Wanted: a front cover for the pedestal of a robot head, to keep fingers off the power board inside. Two cables pass through it.

Datum: the middle of the pedestal's front, at the base's top face; x to the side, z up.

- Side walls and bearing block behind it form a frame 64 mm wide and 86 mm high, with M3 threads at (±28, 8) and (±28, 80).
- Two cables, 5 mm thick, pass at x = 4 and x = −10, both 9 mm up. Each runs in a rubber grommet made for a 10 mm hole in 1.9 mm sheet.
- Both cables carry plugs larger than the grommets, and the cover must come off without removing them.
- The cables are held elsewhere, so the cover carries no load.
- Indoor use, 20 a year.

With no load to carry, the grommet's groove picks the sheet: 1.9 mm 5052, laser-cut flat and anodised black.

The plugs are the real problem, since they cannot pass a 10 mm hole. Each grommet hole therefore opens downward through a slot 7 mm wide. The 5 mm cable slides out through it, while the 10 mm grommet body cannot drop out by itself. The two slots leave a 7 mm tongue between them, 4 mm wide at its neck between the holes.

The sheet is 64 mm wide and runs from 0.5 mm above the base to the top of the frame, so it never jams on the base before its screws line up. Screw holes are 3.6 mm for M3, which takes up the scatter between the walls and the block above. Corners are rounded to 1 mm.

The model, in CadQuery:

```python
"""Front cover, drawn flat: y is the brief's z (up), and z points forward, out of the pedestal."""

import cadquery as cq

PEDESTAL_HALF = 32
WALL_T, WALL_H, TOP_T, COVER_T = 8, 65, 21, 1.9
WALL_X = PEDESTAL_HALF - WALL_T / 2
COVER_SCREWS = [(s * WALL_X, z) for s in (1, -1) for z in (8, WALL_H + TOP_T - 6)]
GROMMET_X = {"pitch servo": 4, "stop": -10}
GROMMET_Z = 9
GROMMET_HOLE = 10


def cover(cutouts):
    plate = (
        cq.Workplane("XY")
        .box(2 * PEDESTAL_HALF, WALL_H + TOP_T - 0.5, COVER_T, centered=(True, False, False))
        .translate((0, 0.5, 0))
        .edges("|Z")
        .fillet(1)
    )
    plate = plate.cut(cq.Workplane("XY").pushPoints(COVER_SCREWS).circle(3.6 / 2).extrude(COVER_T))
    for x, z, d in cutouts:
        plate = plate.cut(cq.Workplane("XY").center(x, z).circle(d / 2).extrude(COVER_T))
    return plate


half = 0.35 * GROMMET_HOLE
plate = cover([(x, GROMMET_Z, GROMMET_HOLE) for x in GROMMET_X.values()])
# the cables come out with their plugs on
plate = plate.cut(
    cq.Workplane("XY")
    .pushPoints([(x, GROMMET_Z / 2) for x in GROMMET_X.values()])
    .rect(2 * half, GROMMET_Z)
    .extrude(COVER_T)
)

result = plate
```
